We need 400,000 pinions a year for the motors of a toy quadcopter. Each goes on a plain 1 mm motor shaft and drives an acetal gear 12 mm away: 51 teeth, module 0.4, 20°, profile shift −0.3, tip circle 20.8 mm, teeth thinned by 0.12 mm at the pitch circle to give the pair its backlash. From the free end of the motor shaft, the gear's teeth cover 0.5 to 2.5 mm, and the floor that the motor stands on begins at 4.1 mm. The pinion is fitted first and then passes with the motor through a 5.2 mm hole in that floor. The motor gives at most 1.37 mN m and runs at 29,500 rpm, dry.

Centres of 12 mm at module 0.4 make 60 teeth in all, so the pinion has nine. So few teeth have weak feet, and the gear's −0.3 shift lets me add +0.3 here, which thickens them. The tip circle becomes 4.64 mm and still passes the 5.2 mm hole.

It is moulded in nylon, which wears well against acetal. The tooth load is small: 1.37 mN m over a 1.8 mm pitch radius is 0.76 N.

The bore is 0.96 mm, a 0.04 mm press on the plain shaft, with 0.94 mm of nylon between it and the tooth roots. A countersink at the motor's end leads the shaft in. The pinion is 3.4 mm long and is pressed until flush with the shaft's end, so a flat anvil is the only gauge. It then overlaps the gear by 0.5 mm below and 0.9 mm above, and stays 0.7 mm clear of the floor.

The model, in CadQuery:

```python
"""Pinion."""

import math
import cadquery as cq

MODULE = 0.4
PINION_TEETH = 9
SHIFT = 0.3
MOTOR_SHAFT_D = 1
PINION_PRESS = 0.04
PINION_WIDTH = 3.4


def toothed(teeth, shift, tip_r, thinning, dedendum=1.25):
    """A spur gear's outline, 20 degree involutes, with one tooth on +x."""
    pressure, pitch_r = math.radians(20), MODULE * teeth / 2
    base_r, root_r = pitch_r * math.cos(pressure), pitch_r - MODULE * (dedendum - shift)
    involute = lambda angle: math.tan(angle) - angle
    at_base = (MODULE * (math.pi / 2 + 2 * shift * math.tan(pressure)) - thinning) / (2 * pitch_r) + involute(pressure)
    half = lambda r: at_base - involute(math.acos(min(base_r / r, 1)))
    radii = [base_r + (tip_r - base_r) * share for share in (0, 0.2, 0.55, 1)]
    low = root_r if base_r - root_r > 0.05 else base_r

    def point(r, side, k):
        angle = side * half(r) + k * 2 * math.pi / teeth
        return (r * math.cos(angle), r * math.sin(angle))

    outline = cq.Workplane("XY").moveTo(*point(low, -1, 0))
    for k in range(teeth):
        if k > 0:
            outline = outline.lineTo(*point(low, -1, k))
        if low < base_r:
            outline = outline.lineTo(*point(base_r, -1, k))
        outline = (
            outline.spline([point(r, -1, k) for r in radii[1:]], includeCurrent=True)
            .lineTo(*point(tip_r, 1, k))
            .spline([point(r, 1, k) for r in radii[-2::-1]], includeCurrent=True)
        )
        if low < base_r:
            outline = outline.lineTo(*point(low, 1, k))
    return outline.close()


pinion = (
    toothed(PINION_TEETH, SHIFT, MODULE * (PINION_TEETH / 2 + 1 + SHIFT), 0)
    .extrude(PINION_WIDTH)
    .faces(">Z")
    .workplane(origin=(0, 0, PINION_WIDTH))
    .cskHole(MOTOR_SHAFT_D - PINION_PRESS, MOTOR_SHAFT_D + 0.4, 60)
)

result = pinion
```
